In a toy robot each leg turns on a crank pin, and this piece is the bearing between them. Two per robot, 40,000 a year.

Take the crank disc's outer face as zero, outward positive. Behind it lie two 3 mm wooden layers with the seat. In the outer layer the seat is round, 4.9 mm, with flats 3.9 mm apart; in the inner one 4.8 and 3.8 mm. Nothing else keeps the two layers from turning on each other. At -6 mm a solid hub begins, with a pilot for a 2.2 mm screw that comes in from outside along the axis; its washer head is 5.2 mm across.

The leg is 3 mm plywood with a 4.3 mm hole. Its inner face must stay about 3 mm clear of the disc, and it must turn freely when the screw is tight. The load is 2.1 N at about 70 rpm, dry, with no upkeep.

One moulded piece can align two layers, space the leg and give it a smooth bearing. HDPE runs dry on wood, and the pressure is only 2.1/(4 x 3) = 0.18 MPa.

The spigot is 6 mm long and ends on the hub. At the disc's face it is 5 mm across with flats 4 mm apart, 0.1 mm over the seat. It tapers by 0.6 degrees, and the tighter inner seat follows that, so both layers are gripped and can't turn on each other.

A 5 mm collar, 3 mm long, keeps the leg off the disc. The journal beyond it is 4 mm across for the 4.3 mm hole and 3.6 mm long. The screw tightens on the journal's end, not on the leg, which keeps 0.6 mm of end play.

The bore is 2.3 mm at the middle of the collar, where the mould parts, and widens both ways so that two core pins can draw. Small chamfers lead both ends in.

The model, in CadQuery:

```python
"""Crank bush. From the disc's face: the spigot goes in and ends on the hub, the flange and the journal stand out."""

from math import radians, tan
import cadquery as cq

PLY = 3  # the sheet is bought sanded to 2.9 to 3.0
COLLAR_D = 5
SLEEVE_BORE = 2.3
ROD_CHAMFER = 0.2
BUSH_D, BUSH_FLANGE, BUSH_JOURNAL = 4, 3, 3.6  # the leg turns on the journal, on whose end the pin screw tightens
BUSH_DRAFT = 0.6  # degrees; the inner layer's seat is cut closer than the outer one's, to follow it

low, middle, top, draft = -2 * PLY, BUSH_FLANGE / 2, BUSH_FLANGE + BUSH_JOURNAL, tan(radians(BUSH_DRAFT))
r, journal, bore, c = COLLAR_D / 2, BUSH_D / 2, SLEEVE_BORE / 2, ROD_CHAMFER
body = (
    cq.Workplane("XZ")
    .polyline([
        (r + low * draft - c, low), (r + low * draft, low + c), (r, 0), (r, BUSH_FLANGE), (journal, BUSH_FLANGE),
        (journal - BUSH_JOURNAL * draft, top - c), (journal - BUSH_JOURNAL * draft - c, top),
        (bore + (top - middle) * draft, top), (bore, middle), (bore + (middle - low) * draft, low),
    ])
    .close()
    .revolve(360, (0, 0, 0), (0, 1, 0))
)
flat = (  # the spigot's flats
    cq.Workplane("YZ")
    .polyline([(journal, 0), (journal + low * draft, low + c), (journal + low * draft - c, low), (COLLAR_D, low), (COLLAR_D, 0)])
    .close()
    .extrude(COLLAR_D, both=True)
)

result = body.cut(flat).cut(flat.mirror("XZ"))
```
